A clear window covers a toy robot's moving eyes and must survive a child's thumb at 50 N. Zero depth is the front of the face plate behind it; heights are from the window's lower edge, on its centreline.

The opening in the head is symmetrical and smooth, 38.4 mm high. Its half-width is 10.6 mm at height 1.3, 28.7 at 9.9, 30.1 at 15.1, 29.1 at 24.1, 26.4 at 32.1 and 13 at 37.4. Its sides narrow forward by 0.8°. Between about x ±20 its lower edge is not the head but the face plate's chin, which lies 0.2 mm below the head's surface and slopes the other way, so that it opens forward by 0.8°. The head's outer surface crowns at depth 15.5, height 20, and its wall is 1.8 mm. Two bosses in the head end at depth 1.2, at x ±7, height 42.1, for 2.2 mm screws from behind. The face plate has a rim wall that follows the opening 1.5 mm inside it, and the eyelids reach depth 7. The window is fitted from behind and must not be pushed or picked out from the front. Yearly need: 100,000.

It must be clear and must not splinter, so it is polycarbonate, injection moulded. The wall is 1.2 mm, which keeps the view even. Only the tabs at the sides make it thicker, about 3 mm, where a sink mark is out of sight.

The outline follows the opening with a gap of 0.15 mm and the same 0.8° taper. Along the chin the gap grows forward to about 0.4 mm. The front repeats the head's curve and stands 0.6 mm proud of the head and 0.8 mm of the chin, so a small step in height does not show as a fault. The curve also stiffens the window. The inside is hollow right to the edge, which leaves room for the eyelids and for the face plate's rim wall.

Two ears at the top are 1.2 mm thick, exactly the space between the head's bosses and the face plate. The screws that hold the plate clamp them, through 2.5 mm holes. At each side a tab reaches out to x 31.8, about 1.7 mm past the edge of the opening and behind the head's wall, so the window cannot come out forward. The tabs are hidden, and one of them takes the mould's gate, which keeps its mark off the clear face.

The part in CadQuery (millimetres):

```python
"""Visor. It faces -y: zero depth is y = -18, and zero height is z = 169.9."""

import math
import cadquery as cq


def both(half):
    """A symmetric outline from its right half."""
    return (*half, *((-p[0], *p[1:]) for p in reversed(half) if p[0]))


FRONT = -1
WALL = 1.8
DRAFT = 1
FINE_DRAFT = 0.8
LEAN = 2.5  # draft of the sculpted shells at their seam
FAR = 50  # beyond every shell, in front and behind
SMALL = dict(d=2.2, pilot=1.75, clear=2.5, boss=4.3, bore=4.9)
HELMET_RIM = both(((0, 224.3), (12, 223.3), (21, 220.8), (27.5, 217.4), (33.5, 212.2), (38, 205.5), (40.6, 197.5), (41, 189), (39.4, 179), (35.4, 170.5),
                   (30.3, 165.3), (23, 162.6), (12, 160), (0, 159.2)))
HELMET = HELMET_RIM, (0, 190), 33.5, (2.6, 2.4)
VISOR = both(((0, 208.3), (13, 207.3), (22, 205.1), (26.4, 202), (29.1, 194), (30.1, 185), (28.7, 179.8), (21.6, 175.2), (10.6, 171.2), (0, 169.9)))
VISOR_PROUD, VISOR_WALL, VISOR_TAB = 0.6, 1.2, (28, 31.8, 182, 190)
FACE_Y = -18
FACE_SCREWS = [(-7, 212), (7, 212)]


def sides(points):
    """The points of an outline and the step from each to the next."""
    spots = [cq.Vector(x, 0, z) for x, z in points]
    return spots, [b - a for a, b in zip(spots, spots[1:] + spots[:1])]


def normals(points):
    """The outward directions at the points of a clockwise outline."""
    _, steps = sides(points)
    ways = [(steps[k - 1].normalized() * s.Length + s.normalized() * steps[k - 1].Length).normalized() for k, s in enumerate(steps)]
    return [cq.Vector(-w.z, 0, w.x) for w in ways]


def curve(spots, points):
    """A closed curve through spots, paced like the outline that they come from."""
    pace = [0.0]
    for step in sides(points)[1]:
        pace.append(pace[-1] + step.Length)
    return cq.Wire.assembleEdges([cq.Edge.makeSpline(spots, periodic=True, parameters=pace)])


def outline(points, y=0, grow=0):
    return curve([p + n * grow + cq.Vector(0, y, 0) for p, n in zip(sides(points)[0], normals(points))], points)


def prism(points, y0, y1, grow=0, draft=DRAFT):
    """An outline drawn from y0 to y1. It has its size at y0 and narrows toward y1 by the draft."""
    less = abs(y1 - y0) * math.tan(math.radians(draft))
    return cq.Workplane(obj=cq.Solid.makeLoft([outline(points, y0, grow), outline(points, y1, grow - less)], True))


def point_wire(tip):
    """A wire of no length at tip, to close a loft in a point: the edge at the apex of a cone."""
    cone = cq.Solid.makeCone(1, 0, 1, tip - cq.Vector(0, 0, 1), cq.Vector(0, 0, 1))
    rim = cq.Workplane(obj=cone).faces("%CONE").val().outerWire()
    apex = [e for e in rim if all((v.Center() - tip).Length < 1e-6 for v in e.Vertices())]
    return cq.Wire.assembleEdges(apex)


def dome(form, side, wall=0):
    """A sculpted half body on the plane y = 0. form: its rim, the point under its crown, its depth, and how full it is at the crown and at the rim (2 is an ellipse).
    With wall, the surface that lies so far inside it."""
    rim, (cx, cz), depth, (crown, flank) = form
    centre, spots = cq.Vector(cx, 0, cz), sides(rim)[0]
    lean = math.tan(math.radians(LEAN)) * depth / min((p - centre).Length for p in spots)

    def profile(angle):
        c, s, low, high = math.cos(angle), math.sin(angle), 0, 2
        while high - low > 1e-10:
            r = (low + high) / 2
            low, high = (r, high) if (r * c) ** crown + (r * s) ** flank < 1 else (low, r)
        return r * c * (1 - lean * r * s), r * s * depth

    sections = []
    for k in range(10):
        (size, high), (size2, high2) = profile(k * math.pi / 20), profile(k * math.pi / 20 + 1e-3)
        ring = []
        for p, n in zip(spots, normals(rim)):
            out = (n * (high2 - high) + cq.Vector(0, side * (size - size2) * (p - centre).dot(n), 0)).normalized() if k else n
            ring.append(centre + (p - centre) * size + cq.Vector(0, side * high, 0) - out * wall)
        sections.append(curve(ring, rim))
    sections.append(point_wire(cq.Vector(cx, side * (depth - wall), cz)))
    return cq.Workplane(obj=cq.Solid.makeLoft(sections))


face = cq.Workplane("XZ", origin=(0, FACE_Y, 0))

ear = cq.Sketch().rect(5.6, 3 + 5.6).vertices().fillet(5.6 * 0.4)
face_ears = face.pushPoints([(x, z - 1.5) for x, z in FACE_SCREWS]).placeSketch(ear).extrude(VISOR_WALL, taper=DRAFT)

# tabs behind the helmet's rim
x0, x1, z0, z1 = VISOR_TAB
tabs = (
    face.pushPoints([(-(x0 + x1) / 2, (z0 + z1) / 2), ((x0 + x1) / 2, (z0 + z1) / 2)])
    .rect(x1 - x0, z1 - z0)
    .extrude(FACE_Y + FAR, taper=DRAFT)
    .intersect(dome(HELMET, FRONT, WALL + 0.1))
)

hollow = prism(VISOR, FACE_Y, -FAR, -0.15 - VISOR_WALL, FINE_DRAFT).intersect(dome(HELMET, FRONT, VISOR_WALL - VISOR_PROUD))
screw_holes = face.pushPoints(FACE_SCREWS).circle(SMALL["clear"] / 2).extrude(VISOR_WALL, taper=-DRAFT)

visor = (
    prism(VISOR, FACE_Y, -FAR, -0.15, FINE_DRAFT)
    .intersect(dome(HELMET, FRONT, -VISOR_PROUD))
    .union(face_ears)
    .union(tabs)
    .cut(hollow)
    .cut(screw_holes)
)

result = visor
```
